The upper lever of our coax crimper has a steel core and needs a handle round it. Lever shut, x rearward from the jaws, z up:

- The core is a channel 13 mm wide, open below. Its top is at z 40 from x -4 to 80; its cheeks run on to x 116. It pivots at x 110.5, z 22, on a 7.35 mm bush.
- Round the pivot the lever works between walls 18.8 mm apart, and should be centred by them.
- Links swing beside the cheeks, ahead of x 99, and reach up to z 29.2.
- A return spring lies inside the core.
- A latch of 1.8 mm wire arches over the front of the lever: inner radius 14.2 mm, centre at x 3, z 28.7. The spring lifts the lever against it with about 4 N. It must not slip off forwards.

Hands squeeze with up to 400 N, often wet. The yearly need is 50,000.

Wet hands want a soft, ribbed surface, and the core already has the strength, so I mould TPE over it. A slide from below, no wider than the core's inside, keeps the spring's room open.

The bar is 18.3 mm wide. At the hub this leaves 0.25 mm to each wall, which centres the lever. Ahead of the hub the underside stays at z 30.2, 1 mm above the links.

Across the neck runs a groove whose floor follows the latch's inner radius. In front of it the tip flares to 20 mm wide and rises about 0.5 mm above the groove, so the wire can't slide forwards until the lever is squeezed.

The back is crowned for the palm, with four ribs formed by ramps 0.7 mm deep, shallow enough for the mould to part. Two rectangular openings in the tip are left by the supports that hold the core's front end.

The part in build123d (millimetres):

```python
"""Lever grip."""

from functools import cache
from math import cos, radians, tan
from build123d import *

PIVOT = (110.5, 22)
LINK_PIN = (93.5, 23.7)
BUSH_HOLE = 7.5
PIN_HOLE = 6
SHEET, BEND_R, DRAFT = 1.6, 2.4, 1
STEEL_REAR = 116.3
GROOVE_W, GROOVE_DEPTH, RIB_L, RIB_DEPTH = 0.8, 0.4, 8, 0.7
GRIP_W = 27
CORE_W, CORE_TOP, CORE_FRONT, WEB_END = 13, 40, -4, 80
CORE_ROOM_W, WEB_Z = CORE_W - 2 * SHEET, CORE_TOP - SHEET
CORE_CHEEK = [(CORE_FRONT, 33.3, 1), (45, 33.3, 10), (62, 31, 5), (76, 26, 10), (90.5, 17.7, 6), (STEEL_REAR, 16, 5.5), (STEEL_REAR, 27, 4.5), (WEB_END, 34.3, 1)]
LEVER_W, LEVER_CROWN, CROWN_SLOPE, LEVER_EDGE = 18.3, 6.5, 3, 1.3
LEVER_BACK, LEVER_REAR_R = [(-1, 42.6), (40, 45.6), (109, 36.2)], 14.5
LEVER_UNDER = [(-5, 25.3), (4.3, 25.3, 3), (13, 32, 12), (36, 32, 80), (56, 30.2, 40), (95.2, 30.2, 2), (100, 26), (101.5, 14.5, 6), (117, 14.5, 6), (121, 22)]
TIP_ROWS = [(-12.4, 25.2, 21, 18.6, 43), (-5.5, 24.9, 12, 18.8, 42.7), (0.5, 24.8, 2, 20, 43.5), (4.5, 26.5, 0, 17.5, 42)]   # foot x, foot z, lean, width, top z
TIP_CORNERS, TIP_CROWN, TIP_EDGE = (2.6, 5), 0.8, 2.2
CHIN, CHIN_EDGE = [(-13, 32.5), (-13, 22), (-6.6, 22)], 2   # the facet under the tip's face
TIP_OPENING, TIP_OPENING_AT = (2.8, 4.6), (5.2, 35)
LEVER_ROOM = [(-6.1, 10), (-5.5, WEB_Z), (WEB_END, WEB_Z), (105, 33.3, 10), (116.9, 27.5, 5), (117.2, 10)]   # clears connector and spring
LEVER_GROOVE = [(7.8, 47), (10.3, 35), (24, 35.4), (40, 34.7), (56, 33), (60, 37), (86.5, 37), (93, 41), (93, 47)]
LEVER_RIB_X, LEVER_RIB_PITCH, LEVER_RIB_LEAN, LEVER_RIB_FEET = 40.2, 12.3, -30, (38.4, 38.4, 38.1, 36.7)
BAIL_AT = (2.5, 16.5)
BAIL_WIRE = 1.8
BAIL_R = 15.1
BAIL_LEG = 12.2
BAIL_LEAN = 2.5
BAIL_SEAT_R = 4
BAIL_PLACE = Pos(BAIL_AT[0], 0, BAIL_AT[1]) * Rot(0, BAIL_LEAN, 0)


def outline(corners):
    """A face through corners, rounded where they carry a radius."""
    face = Face(Wire.make_polygon([corner[:2] for corner in corners]))
    for x, y, *radius in corners:
        if radius:
            face = face.fillet_2d(radius[0], [face.vertices().sort_by_distance((x, y, 0))[0]])
    return face if face.normal_at().Z > 0 else -face


def prism(corners, width=2 * GRIP_W, plane=Plane.XZ):
    with BuildPart() as solid:
        with BuildSketch(plane):
            add(outline(corners))
        extrude(amount=width / 2, both=True)
    return solid.part


def cross_hole(at, d):
    with BuildPart() as hole:
        with BuildSketch(Plane.XZ), Locations(at):
            Circle(d / 2)
        extrude(amount=GRIP_W, both=True)
    return hole.part


def trough(width, back, edge, radius):
    """A long bar along x, from the height back, where its corners are round, to the height edge."""
    return prism([(-width / 2, edge), (-width / 2, back, radius), (width / 2, back, radius), (width / 2, edge)], 260, Plane.YZ)


def groove(path, core):
    """What a groove along the path takes off a grip; core(depth) is the grip so far under its skin."""
    with BuildPart() as cutter:
        with BuildSketch(Plane.XZ):
            with BuildLine():
                FilletPolyline(path, radius=1)
                offset(amount=GROOVE_W / 2)
            make_face()
        extrude(amount=GRIP_W, both=True)
        add(core(GROOVE_DEPTH), mode=Mode.SUBTRACT)
    return cutter.part


def scallop(core, x, lean, low, high):
    """The ramp in front of a rib, between two heights. From (x, 0) the rib leans back, or forward if lean is negative, as here."""
    slant, start = tan(radians(lean)), x - RIB_L
    with BuildPart() as cutter:
        add(prism([(at + slant * z, z) for at, z in ((start + 0.2, low), (x, low), (x, high), (start + 0.2, high))]))
        loft([(core(depth) & Plane((at, 0, 0), z_dir=(1, 0, -slant))).face() for at, depth in ((start, -0.05), (x + 0.5, RIB_DEPTH))], ruled=True, mode=Mode.SUBTRACT)
    return cutter.part


@cache
def make_lever_core():
    with BuildPart() as core:
        add(trough(CORE_W, CORE_TOP, 10, BEND_R + SHEET))
        add(trough(CORE_ROOM_W, WEB_Z, 9, BEND_R), mode=Mode.SUBTRACT)
        add(prism([(CORE_FRONT, CORE_TOP + 1), *CORE_CHEEK, (WEB_END, CORE_TOP + 1)]), mode=Mode.INTERSECT)
        add([cross_hole(PIVOT, BUSH_HOLE), cross_hole(LINK_PIN, PIN_HOLE)], mode=Mode.SUBTRACT)
    return core.part


@cache
def lever_bar(depth):
    """One half of the lever's crowned bar, so far under its skin."""
    with BuildPart() as bar:
        with BuildSketch(Plane.XZ):
            with BuildLine():
                back = ThreePointArc(LEVER_BACK)
                rear = JernArc(back @ 1, back % 1, LEVER_REAR_R, -125)
                Polyline(rear @ 1, (LEVER_BACK[0][0], 5), LEVER_BACK[0])
            make_face()
            offset(amount=-depth, kind=Kind.INTERSECTION)
        extrude(amount=LEVER_W / 2 - depth)
        draft(bar.faces().filter_by(GeomType.CYLINDER), Plane.XZ, CROWN_SLOPE)
        fillet(bar.faces().sort_by(Axis.Y)[0].edges().filter_by(GeomType.CIRCLE), LEVER_CROWN - depth)
    return bar.part


def lever_tip():
    """One half of the deep tip; it flares to the shoulder that keeps the bail."""
    low_r, top_r = TIP_CORNERS
    with BuildPart() as tip:
        for x, z, lean, width, top in TIP_ROWS:
            half, high = width / 2, (top - z) / cos(radians(lean))
            with BuildSketch(Plane.YZ.offset(x).shift_origin((x, 0, z)).rotated((0, lean, 0))):
                add(outline([(-half, 0, low_r), (half, 0, low_r), (half, high - TIP_CROWN, top_r), (0, high, 25), (-half, high - TIP_CROWN, top_r)]))
        loft()
        fillet(tip.faces().filter_by(GeomType.PLANE).sort_by(Axis.X)[0].edges(), TIP_EDGE)
        add(prism(CHIN), mode=Mode.SUBTRACT)
        fillet(tip.edges(Select.NEW), CHIN_EDGE)
        split(bisect_by=Plane.XZ)
    return tip.part


def lever_room():
    with BuildPart() as room:
        add(prism(LEVER_ROOM))
        add(trough(CORE_ROOM_W, WEB_Z, 9, BEND_R), mode=Mode.INTERSECT)
    return room.part


def tip_openings():
    """Left by the two supports that hold the core's front end in the mould."""
    with BuildPart() as openings:
        with BuildSketch(Plane.YZ.offset(CORE_FRONT)), Locations((0, TIP_OPENING_AT[1])), GridLocations(2 * TIP_OPENING_AT[0], 0, 2, 1):
            Rectangle(*TIP_OPENING)
        extrude(amount=-10, taper=-DRAFT)
    return openings.part


with BuildPart() as grip:
    add(lever_bar(0))
    add(prism([(LEVER_UNDER[0][0], 0), *LEVER_UNDER, (LEVER_UNDER[-1][0], 0)]), mode=Mode.SUBTRACT)
    side = grip.faces().sort_by(Axis.Y)[0]
    fillet(side.edges().filter_by_position(Axis.X, 0, 99).filter_by_position(Axis.Z, 0, 33), LEVER_EDGE)   # the lower edge, as far as the hub
    add(groove(LEVER_GROOVE, lever_bar), mode=Mode.SUBTRACT)
    add([scallop(lever_bar, LEVER_RIB_X + i * LEVER_RIB_PITCH, LEVER_RIB_LEAN, foot, 48) for i, foot in enumerate(LEVER_RIB_FEET)], mode=Mode.SUBTRACT)
    add(lever_tip())
    with Locations(BAIL_PLACE * Pos(0, 0, BAIL_LEG) * Rot(0, 90, 0)):   # the bail's seat across the neck
        Torus(BAIL_R - BAIL_WIRE / 2 + BAIL_SEAT_R, BAIL_SEAT_R, mode=Mode.SUBTRACT)
    mirror(about=Plane.XZ)
    for room in (lever_room(), make_lever_core(), tip_openings(), cross_hole(PIVOT, BUSH_HOLE)):
        add(room, mode=Mode.SUBTRACT)

result = grip.part
```
